- Takes the drive from a gear wheel to a hollow reducer in a robot's forearm joint, round a hose tube.
- Datum: the reducer's input face. There: 64 mm spigot, 2 mm high, and six M3 on 78; outside diameter 86.
- A 70 x 90 x 10 ball bearing sits from 146 to 156 mm. Its inner ring must go on by hand: press force would pass through the reducer.
- The wheel begins at 156 mm: a 70 mm recess 3.3 mm deep, six M3 on 63.5. It also has to clamp the bearing's ring.
- A 55.8 mm tube runs through the middle and turns independently; no contact.
- 2,250 rpm, at most 2.5 N m. The reducer is 30 to 1, so inertia here counts 900-fold at the forearm.

With 2.5 N m to carry, strength decides nothing; space and inertia do. I turn the tube from thick-walled 6061, about a third of steel's weight.

The bore is 57 mm, 0.6 mm clear of the inner tube all round. The body is 72 mm outside, so the heads of the flange's M3 screws still pass beside it. The flange is 5 mm thick and has a 64 mm recess that centres it on the reducer.

At the wheel's end the journal is 69.98 mm, so the bearing slides on by hand against a shoulder at 146 mm. The 72 mm body alone would make that shoulder too low: it stands 1 mm above the bearing's bore, and the ring's rounded corner can take up to 1.3 mm; bearing tables ask for at least 73.2 mm. So the body's last 3 mm in front of the bearing are a collar of 74 mm; the flange's screws go in from the side, behind the collar, and their key still passes it. The tube ends at 159 mm, 3 mm past the bearing. That stub centres the wheel, whose deeper recess stays 0.3 mm off the tube's end, so the wheel's screws clamp the bearing ring. The M3 threads lie mid-wall, with about 1.7 mm of metal on either side.

The model, in build123d:

```python
"""Drive tube."""

import math
from functools import cache
from types import SimpleNamespace as Sizes
from build123d import *

LEAD = 0.8  # lead-in of bores
PITCHES = {2: 0.4, 3: 0.5, 4: 0.7, 5: 0.8, 6: 1, 8: 1.25, 10: 1.5, 12: 1.75, 16: 1.5}
TAP_DRILL = {3: 2.5, 4: 3.3, 5: 4.2, 6: 5, 8: 6.8, 12: 10.2, 16: 14.5}
CLEAR = {2: 2.4, 3: 3.4, 4: 4.5, 5: 5.5, 6: 6.6, 8: 9, 10: 11, 12: 13.5}
THREAD = {3: 8, 4: 10, 5: 12, 6: 12, 8: 16, 12: 22}  # depth of blind threads
BARREL_X = (-238, -67)
ROLL_UNIT = Sizes(od=126, flange=10, pcd=116, screw=4, screws=12, thread=12, pilot=104, pilot_l=22, output=96, out_z=27, out_pcd=68, out_screw=5, bore=57, input=86, in_z=-27, in_pcd=78, spigot=64, ratio=30)
GEAR_PLATE_T = 12
TUBE_D, TUBE_FLANGE, TUBE_END_Z, TUBE_PCD, TUBE_SCREWS = 72, 5, 15, 63.5, 6
ROLL_BEARING = (70, 90, 10)
TUBE_COLLAR = (74, 3)  # the bearing's shoulder: diameter and length
DRIVE_JOURNAL = ROLL_BEARING[0] - 0.02


def rod(d, z0, z1, mode=Mode.ADD):
    """A cylinder from z0 to z1 at each current location."""
    with Locations((0, 0, (z0 + z1) / 2)):
        Cylinder(d / 2, abs(z1 - z0), mode=mode)


def bore(d, z0, z1):
    rod(d, z0, z1, Mode.SUBTRACT)


def half_section(*points):
    """(radius, z) points, to revolve about Z."""
    with BuildSketch(Plane.XZ) as section:
        Polygon(*points, align=None)
    return section.sketch


@cache
def turned(*points):
    with BuildPart() as solid:
        revolve(half_section(*points), Axis.Z)
    return solid.part


def tapped(d, depth=None):
    """A blind thread, down from each current location, with its tap drill running on."""
    depth = depth or THREAD[d]
    r, end = TAP_DRILL[d] / 2, -depth - 2 * PITCHES[d]
    add(turned((0, 0), (d / 2, 0), (d / 2, -depth), (r, -depth), (r, end), (0, end - 0.36 * r)), mode=Mode.SUBTRACT)


def seat(d, z0, z1):
    """A bore from its mouth at z0 to z1, with a lead-in."""
    r, way = d / 2, math.copysign(LEAD, z1 - z0)
    add(turned((0, z0), (r + LEAD, z0), (r, z0 + way), (r, z1), (0, z1)), mode=Mode.SUBTRACT)


def circle(pcd, count, start=None):
    """Points of a bolt circle; the first is half a pitch from +x unless a start is given."""
    start = 180 / count if start is None else start
    return [polar(pcd / 2, start + 360 * k / count) for k in range(count)]


def polar(r, angle):
    return r * math.cos(math.radians(angle)), r * math.sin(math.radians(angle))


TUBE_SPIGOT_L = TUBE_END_Z - GEAR_PLATE_T
DRIVE_TUBE_L = BARREL_X[1] - BARREL_X[0] + ROLL_UNIT.in_z + TUBE_END_Z
DRIVE_SEAT_L = ROLL_BEARING[2] + TUBE_SPIGOT_L

r, journal, end = ROLL_UNIT.bore / 2, DRIVE_JOURNAL / 2, DRIVE_TUBE_L
with BuildPart() as tube:
    revolve(half_section((r, 0), (ROLL_UNIT.input / 2, 0), (ROLL_UNIT.input / 2, TUBE_FLANGE), (TUBE_D / 2, TUBE_FLANGE), (TUBE_D / 2, end - DRIVE_SEAT_L - TUBE_COLLAR[1]),
                         (TUBE_COLLAR[0] / 2, end - DRIVE_SEAT_L - TUBE_COLLAR[1]), (TUBE_COLLAR[0] / 2, end - DRIVE_SEAT_L),
                         (journal, end - DRIVE_SEAT_L), (journal, end - 0.5), (journal - 0.5, end), (r, end)), Axis.Z)
    seat(ROLL_UNIT.spigot, 0, 2.5)  # on the spigot of the reducer's input
    with Locations(*circle(ROLL_UNIT.in_pcd, TUBE_SCREWS)):
        bore(CLEAR[3], 0, TUBE_FLANGE)
    with Locations((0, 0, end)), Locations(*circle(TUBE_PCD, TUBE_SCREWS)):
        tapped(3)

result = tube.part
```
